The soft body of a wrist splint for the left arm, which carries the frame of a hand exoskeleton. x runs from the knuckles to the elbow.

- Arm: an oval of 51 x 70 mm at x = 36, growing to 80 x 83 mm at x = 251. The finished splint covers this length.
- It must open along the thumb side to be put on, and leave the thumb free on the palm side up to x = 82.
- A 5 mm edging is sewn on edge to edge all round, and is part of the finished size.
- A metal stay runs along the back of the arm. Two screws at x = 112 and 191 fasten it from inside, through a strip of webbing on the outer face. Their heads are 8 mm across and 1 mm high, and must not touch the skin.
- Straps outside close it and hold the stay to the arm. The webbing, 140 x 16 mm, is sewn to this part all round and brings it the frame's pull along the arm, 90 N at most.
- Worn for hours, washed often. 20 a year.

Straps and stay carry the bending, so this part has to pad the arm, keep its shape and take the pull along the arm from the webbing. Cloth-faced foam, 3 mm thick, does all three and can be washed. The webbing's seam is about 300 mm long, so 90 N loads it with 0.3 N/mm, which stitched cloth holds easily. A moulded shell would be stiffer but would fit one arm only.

It is a single panel, cut flat and wrapped to the arm's taper, so it closes along one line only, on the thumb side. The panel runs from x = 41 to 246, because the edging adds 5 mm at each end. Along the opening each flap stops 6 mm short of the seam line, which leaves 1 mm a side once it is edged. The flaps' corners at the elbow end are rounded so that they do not dig in. A notch in the palm side runs to x = 87 and is edged back to 82.

Two 9 mm holes let the screw heads through to the webbing. A 1 mm head then lies 2 mm below the inner face, clear of the skin.

The model, in CadQuery:

```python
"""Splint shell. Cloth-faced foam. The stay screws' heads lie 2 mm deep in its two holes."""

from math import copysign, cos, hypot, radians, sin, tan
import cadquery as cq

HAND_WIDTH, CORD_LANE = 100, 24.5  # the hand's room in the frame, and the room below it for the frame's cords
LOWER_ARM_T = 5
LOWER_GAP = 1
PLATE_T = 5
Z_BOTTOM = 21
Z_LOWER = Z_BOTTOM + PLATE_T
Z_LANE = Z_LOWER + LOWER_GAP + LOWER_ARM_T
Z_MID = Z_LANE + CORD_LANE + HAND_WIDTH / 2  # the middle of the hand
WAIST_Y = -18
BAR_T = 4
BAR_SEAT_Y = WAIST_Y + BAR_T
STAY_SCREWS = (112, 191)
WAFER_HOLE_D = 9
HAND_T = 1
SPLINT_X0, SPLINT_X1, SPLINT_T = 36, 251, 3
SPLINT_BACK = BAR_SEAT_Y + HAND_T
SPLINT_ENDS = [(SPLINT_BACK + depth, Z_MID - drop, depth, height) for drop, depth, height in ((0.5, 28.5, 38), (2.5, 43, 44.5))]  # centre y and z, half depth, half height
FLATS, SEAM, ROLL_R = (40, 82, 131, 180, 225, 270, 315, 360), 82, 23  # the way each flat faces, from +y toward +z
FLAP_R, FLAP_SHORT, SEAM_GAP = (34, 14), (1, 8), 1
THUMB_FLAT, NOTCH_X, NOTCH_REACH, NOTCH_R = 40, 82, 23, 15  # the thumb's way out
BINDING_W = 5


def outline(corners):
    """A face through corners (x, y, radius)."""
    points = [cq.Vector(x, y, 0) for x, y, _ in corners]
    face = cq.Face.makeFromWires(cq.Wire.makePolygon(points, close=True))
    for point, (_, _, radius) in zip(points, corners):
        if radius:
            corner = min(face.Vertices(), key=lambda v: (v.Center() - point).Length)
            face = face.fillet2D(radius, [corner])
    return face


def splint_flat(angle, grow=0):
    """The plane of one flat, grow outside the shell."""
    c, s = cos(radians(angle)), sin(radians(angle))
    ends = []
    for x, (y, z, depth, height) in zip((SPLINT_X0, SPLINT_X1), SPLINT_ENDS):
        reach = y * c + z * s + hypot((depth - ROLL_R) * c, (height - ROLL_R) * s) + ROLL_R
        ends.append(cq.Vector(x, reach * c, reach * s))
    way = (ends[1] - ends[0]).normalized()
    normal = way.cross(cq.Vector(0, s, -c))
    return cq.Plane(ends[0] + normal * grow, way, normal)


def beyond(plane):
    """The room on the side that the plane faces."""
    return cq.Workplane(plane).rect(600, 600).extrude(200)


def forearm(grow):
    """All that lies inside the splint's outer face, grown all round."""
    x0, x1 = SPLINT_X0 + BINDING_W, SPLINT_X1 - BINDING_W
    arm = cq.Workplane("XY", origin=(x0, *SPLINT_ENDS[1][:2])).box(x1 - x0, 140, 140, centered=(False, True, True))
    for angle in FLATS:
        arm = arm.cut(beyond(splint_flat(angle, grow)))
    return arm.edges().filter(lambda e: e.Length() > 100).fillet(ROLL_R + grow)


def roll_centre(a, b, x):
    """The middle of the roll between two flats, at x."""
    m, n = splint_flat(a, -ROLL_R), splint_flat(b, -ROLL_R)
    p, q = (flat.origin.dot(flat.zDir) - x * flat.zDir.x for flat in (m, n))
    det = m.zDir.y * n.zDir.z - m.zDir.z * n.zDir.y
    return cq.Vector(x, (p * n.zDir.z - q * m.zDir.z) / det, (q * m.zDir.y - p * n.zDir.y) / det)


def cloth_point(angle, point, height):
    """Where the cloth's normal comes to that height over one flat; the point lies along the arm, and round it from that flat's middle toward the palm."""
    flat, k = splint_flat(angle), FLATS.index(angle)
    beside = FLATS[k - 1], FLATS[(k + 1) % len(FLATS)]
    ends = [flat.toLocalCoords(roll_centre(angle, a, point.x)) for a in beside]
    level = min(abs(point.y), (ends[0].y - ends[1].y) / 2)
    lean = min((abs(point.y) - level) / ROLL_R, radians((angle - beside[0]) % 360 if point.y > 0 else beside[1] - angle))
    across = level + (ROLL_R + height) * tan(lean) + (abs(point.y) - level - ROLL_R * lean) / cos(lean)
    return flat.toWorldCoords(((ends[0].x + ends[1].x) / 2, (ends[0].y + ends[1].y) / 2 + copysign(across, point.y), height))


def cloth_cut(angle, corners):
    """An opening that is cut square through the wrapped cloth."""
    edges = list(outline(corners).outerWire())
    wires = [
        cq.Wire.assembleEdges([
            cq.Edge.makeSpline([cloth_point(angle, e.positionAt(k / 8), height) for k in range(9)], parameters=list(range(9)))
            for e in edges
        ])
        for height in (-20, 3)
    ]
    return cq.Workplane(obj=cq.Solid.makeLoft(wires, True))


# two flaps with round corners meet along the thumb side, and the palm's is notched for the thumb
gap, front, end = SEAM_GAP + BINDING_W, SPLINT_X0 - 9, SPLINT_X1 - BINDING_W
dorsal, palmar = (
    [(front, side * gap, 0), (end - short, side * gap, radius - BINDING_W), (end + 1.5, side * 45, 0), (end + 12, side * 45, 0)]
    for side, radius, short in zip((-1, 1), FLAP_R, FLAP_SHORT)
)
notch = [
    (front, -32, 0),
    (NOTCH_X + BINDING_W, -32, 0),
    (NOTCH_X + BINDING_W, NOTCH_REACH + BINDING_W, NOTCH_R + BINDING_W),
    (front, NOTCH_REACH + BINDING_W, 0),
]
start, stop = (cloth_point(SEAM, cq.Vector(x, 0, 0), 0) for x in (SPLINT_X0, SPLINT_X1))
palm_side = beyond(cq.Plane(start, stop - start, splint_flat(SEAM).zDir.cross(stop - start)))

screw_holes = (
    cq.Workplane("XZ", origin=(0, SPLINT_BACK, 0))
    .pushPoints([(x, Z_MID) for x in STAY_SCREWS])
    .circle(WAFER_HOLE_D / 2)
    .extrude(2 * SPLINT_T, both=True)
)

result = (
    forearm(0)
    .cut(forearm(-SPLINT_T))
    .cut(cloth_cut(SEAM, dorsal + palmar[::-1]))
    .cut(cloth_cut(THUMB_FLAT, notch).intersect(palm_side))
    .cut(screw_holes)
)
```
